A cart is bolted down onto a 10 mm aluminium plate that forms the roof over live electronics. Give its M8 screws a thread there, without letting water through.

The screws are grade 8.8, tightened to 25 N m from above, which pulls with about 18.6 kN. The plate is 6061-T6 and has a 12 mm hole, with a 16.5 mm counterbore 3 mm deep in its underside. A cover plate lies flat on top and must touch the aluminium, not your part. Below the underside a moving lever comes close, so stay within 14 mm diameter there. The part must stay in place while no screw is fitted. Two per product make 3,000 a year; the air is damp.

Aluminium threads would suffer from repeated tightening, and a through hole would leak. So I turn a closed steel nut from free-cutting bar and zinc it.

The screw pulls it upwards, so a flange has to bear from below. It is 16 mm across and 3 mm thick, and lies wholly in the counterbore. On the ring between 16 and 12 mm, 18.6 kN gives about 212 MPa, under the 276 MPa yield of 6061-T6, though without much to spare.

The shank is 12.02 mm, a light press that holds the nut before the screw is fitted. It ends 0.2 mm below the plate's top, so the cover plate clamps on aluminium.

The thread is 12 mm deep, 1.5 diameters, and the drill goes to 15.5 mm. That is longer than the plate, so a 13 mm body hangs 9 mm below it and leaves about 2 mm of closed bottom.

The part in FreeCAD (millimetres):

```python
"""Blind nut."""

import math
import FreeCAD as App
import Part
from FreeCAD import Vector

PRESS = 0.02
SPREADER_T, BLIND_NUT, BLIND_NUT_DEEP = 10, (12, 13, 9), (12, 15.5)  # shank, body and its length; depth of thread and drill
NUT_FLANGE = (16, 3)
TAP_DRILL = {3: 2.5, 4: 3.3, 5: 4.2, 8: 6.8}
NUT_OUTSIDE = [(0, -BLIND_NUT[2]), (BLIND_NUT[1], -BLIND_NUT[2], 0.5), (BLIND_NUT[1], 0), (NUT_FLANGE[0], 0), NUT_FLANGE, (BLIND_NUT[0] + PRESS, NUT_FLANGE[1]),
               (BLIND_NUT[0] + PRESS, SPREADER_T - 0.2, 0.5), (0, SPREADER_T - 0.2)]


def toward(a, b, length):
    k = length / math.dist(a, b)
    return a[0] + k * (b[0] - a[0]), a[1] + k * (b[1] - a[1])


def broken(outline):
    """Radius and z of each corner of a turned outline, with its chamfers."""
    corners, points = [(p[0] / 2, p[1]) for p in outline], []
    for k, (corner, p) in enumerate(zip(corners, outline)):
        points += [toward(corner, corners[k - 1], p[2]), toward(corner, corners[(k + 1) % len(corners)], p[2])] if len(p) > 2 else [corner]
    return points


def half_section(outline):
    points = [Vector(r, 0, z) for r, z in broken(outline)]
    return Part.Face(Part.makePolygon(points + points[:1]))


def blind_thread(d, deep):
    """A tapped hole that runs down from z = 0, with the drill's point."""
    thread, drill = deep
    section = half_section([(0, 0), (d, 0), (d, -thread), (TAP_DRILL[d], -thread), (TAP_DRILL[d], -drill), (0, -drill - 0.18 * TAP_DRILL[d])])
    return section.revolve(Vector(0, 0, 0), Vector(0, 0, 1), 360)


nut = half_section(NUT_OUTSIDE).revolve(Vector(0, 0, 0), Vector(0, 0, 1), 360)
nut = nut.cut(blind_thread(8, BLIND_NUT_DEEP).translated(Vector(0, 0, NUT_OUTSIDE[-1][1])))

result = nut
Part.show(result)
```
